We need 2,500 left side covers a year for a cleaning robot, to close the flank over the drive wheel. Datum: the floor under the machine's middle, y forward, x to the right. The cover fills the skin from y −128 to 45 and from height 22 up to a collar, along a plane at height 454 at y 0 that falls 14° forward. The skin is 219 from the middle at the hem, 215 at height 110 and 211 at 124. Above that it narrows to 203 at a crease, which runs 27 straight below the collar's plane, and to 197 at that plane. It is this wide near y −52, and bows inward from there to front and rear at a radius of 1100. Just before the rear edge the body's corner takes over: at y −119 at the hem, −120 at heights 110 and 124, −123 at the crease and −111 at the collar's plane, with radii of 144, 142, 138, 150 and 148 in that order. A bumper begins at y 55 and can move back 8. M4 threads wait in the base plate's underside, height 118, at x −196, and in the tray's top, height 255, at x −182, both at y −100 and 26. An 18 × 280 light shows at y 0, height 276, and a 100 × 30 vent, sloping with the collar, at y −68, height 402.

The flank is bowed and stepped, so I mould it in PC-ABS with a 3 mm wall and paint it to match its neighbours. The tool opens sideways, away from the machine, and the openings for light and vent run roughly that way too.

Four lugs, about 3 mm thick at the wall, grow inward from it: two go under the base plate, two lie on the tray. They run along the opening direction, and each face tapers by 0.55° all the way to the tip, where the lug is 2.6 mm thick. An end kept at 3 mm round the hole would hook 0.1 mm behind the steel on both faces, because the lug is only 2.8 mm thick 5 mm outward of the hole. At the hole it is 2.7 mm thick, and the screw draws up a gap of 0.15 mm. Their 4.5 mm holes stand across it and are drilled afterwards, which saves four slides. No screw shows outside, because the lower pair is driven from below and the upper pair from above.

The front edge stops at y 45, so the bumper still has 2 mm when it is pushed fully and squarely back. A 1.2 mm joint is left under the collar.

The model, in build123d:

```python
"""Left panel."""

import math
from functools import cache
from build123d import *

WALL = 3
SEAM = 0.8
DRAFT = 1
FLANK_R, WIDEST_Y = 1100, -52  # bow of the flanks, and where the body is widest
HEM = (219, -268, 256, 144, 90, 352, 382)
FOOT = (215, -266, 254, 142, 88, 350, 380)
WAIST = (211, -262, 250, 138, 84, 346, 376)
CREASE = (203, -276, 258, 150, 84, 290, 376)
SHOULDER = (197, -262, 254, 148, 82, 297, 370)
HEM_Z, LEDGE_Z, WAIST_Z = 22, 110, 124
CREASE_Z, SHOULDER_Z, SHOULDER_TILT = 427, 454, 14
REAR_SEAM_Y, FRONT_SEAM_Y = -128, 45
LIGHT_Y, LIGHT_Z, LIGHT_W, LIGHT_H = 0, 276, 18, 280
VENT_Y = -68
VENT_Z = 402
VENT_W = 100
VENT_H = 30
T = 3
PLATE_Z, TRAY_Z = 118, 252
TRAY_TOP = TRAY_Z + T
SIDE_LUG_YS = (-100, 26)
SIDE_LUG_XS = (196, 182)
X, Y, Z = Vector(1, 0, 0), Vector(0, 1, 0), Vector(0, 0, 1)
CUT, KEEP, FAR = Mode.SUBTRACT, Mode.INTERSECT, 700
SHOULDER_PLANE = Plane.XY.offset(SHOULDER_Z).rotated((-SHOULDER_TILT, 0, 0))
CREASE_PLANE = Plane.XY.offset(CREASE_Z).rotated((-SHOULDER_TILT, 0, 0))


def slope(degrees):
    return math.tan(math.radians(degrees))


def spot(at, z=Z, x=None):
    """A place whose z axis points along z."""
    return Plane(origin=at, x_dir=x, z_dir=z).location


def brick(xs, ys, zs):
    (x0, x1), (y0, y1), (z0, z1) = sorted(xs), sorted(ys), sorted(zs)
    return Solid.make_box(x1 - x0, y1 - y0, z1 - z0, Plane((x0, y0, z0)))


def peg(d, at, way, length, draft=0):
    """A cylinder from a point; with draft it narrows on its way."""
    plane = Plane(origin=at, z_dir=way)
    return Solid.make_cone(d / 2, d / 2 - length * slope(draft), length, plane) if draft else Solid.make_cylinder(d / 2, length, plane)


def holes(d, points, way, depth, draft=0):
    add([peg(d, at, way, depth, draft) for at in points], mode=CUT)


def pad(plane, w, h, r, length, draft=DRAFT):
    """A rounded rectangle drawn out along the plane's normal; it narrows by the draft."""
    ends = []
    for height, less in ((0, 0), (length, length * slope(draft))):
        with BuildSketch(plane.offset(height)) as outline:
            RectangleRounded(w - 2 * less, h - 2 * less, r - less)
        ends.append(outline.sketch.face())
    return Solid.make_loft([end.outer_wire() for end in ends], True) if draft else Solid.extrude(ends[0], plane.z_dir * length)


def plan(row, inset=0):
    """An outline of eight tangent arcs."""
    half, rear, front, rear_corner, front_corner, rear_bow, front_bow = row
    flank, right = Vector(half - FLANK_R, WIDEST_Y), []
    for end, corner, bow, way in ((rear, rear_corner, rear_bow, -1), (front, front_corner, front_bow, 1)):
        hub = Vector(0, end - way * bow)
        span, a, b = hub - flank, FLANK_R - corner, bow - corner
        along, u = (a * a - b * b + span.length ** 2) / (2 * span.length), span.normalized()
        centre = flank + u * along + Vector(-u.Y, u.X) * (way * math.sqrt(a * a - along * along))
        to_end, to_flank = (centre - hub).normalized(), (centre - flank).normalized()
        right += [centre + v * (corner - inset) for v in (to_end, (to_end + to_flank).normalized(), to_flank)][::-way]
    right = [*right[:3], Vector(half - inset, WIDEST_Y), *right[3:]]
    points = [*right, Vector(0, front - inset), *(Vector(-p.X, p.Y) for p in right[::-1]), Vector(0, rear + inset), right[0]]
    return Wire([Edge.make_three_point_arc(*points[k:k + 3]) for k in range(0, 16, 2)])


@cache
def barrel(inset=0):
    """The body from its hem to the shoulder seam."""
    rows = [(Plane.XY.offset(HEM_Z - 5), HEM), (Plane.XY.offset(LEDGE_Z), FOOT), (Plane.XY.offset(WAIST_Z), WAIST), (CREASE_PLANE, CREASE), (SHOULDER_PLANE, SHOULDER)]
    return Solid.make_loft([plane * plan(row, inset) for plane, row in rows], True)


def under_shoulder(xs, ys, z):
    """The share of the barrel that one panel takes."""
    return brick(xs, ys, (z, FAR)).split(SHOULDER_PLANE.offset(-SEAM * 1.5), Keep.BOTTOM)


def lug(x, y, z, way):
    """A screw lug that runs out to the wall along way, and thickens all the way from its tip, to leave the tool; its hole is drilled."""
    with BuildPart() as part:
        add(pad(Plane((-6.5, 0, T / 2), x_dir=Y, z_dir=X), 15.8, T - 0.42, 0.4, 55.5, -0.55))
        holes(4.5, [(0, 0, 0)], Z, T)
    return spot((x, y, z), x=way) * part.part


def flank_plane(y, z):
    """The plane that touches the right flank, x forward and z outward."""
    at, normal = max(barrel().find_intersection_points(Axis((0, y, z), X)), key=lambda hit: hit[0].X)
    return Plane(at, x_dir=Z.cross(normal), z_dir=normal)


def vent_prism(grow, x0=150, x1=250):
    """The vent's outline, which falls with the crease, drawn through the flank."""
    w, h = VENT_W / 2 + grow, VENT_H / 2 + grow
    corners = [(x0, VENT_Y + u, VENT_Z + v - u * slope(SHOULDER_TILT)) for u, v in ((-w, -h), (w, -h), (w, h), (-w, h))]
    return Solid.extrude(Face(Wire.make_polygon(corners)), X * (x1 - x0))


SIDE_SHARE = under_shoulder((150, FAR), (REAR_SEAM_Y, FRONT_SEAM_Y), HEM_Z)
LUG_ZS = (PLATE_Z - T, TRAY_TOP)
SIDE_HOLES = [(x, y, z) for y in SIDE_LUG_YS for x, z in zip(SIDE_LUG_XS, LUG_ZS)]
LIGHT = flank_plane(LIGHT_Y, LIGHT_Z)


@cache
def make_right_panel():
    with BuildPart() as panel:
        add([lug(*at, X) for at in SIDE_HOLES])
        add(barrel(WALL / 3), mode=KEEP)
        add((barrel() & SIDE_SHARE) - barrel(WALL))
        add(pad(LIGHT.offset(-10), LIGHT_W, LIGHT_H, 6, 20, 0), mode=CUT)
        add(vent_prism(0), mode=CUT)
    return panel.part


piece = make_right_panel()

with BuildPart() as part:
    add(piece)
    mirror(about=Plane.YZ, mode=Mode.REPLACE)

result = part.part
```
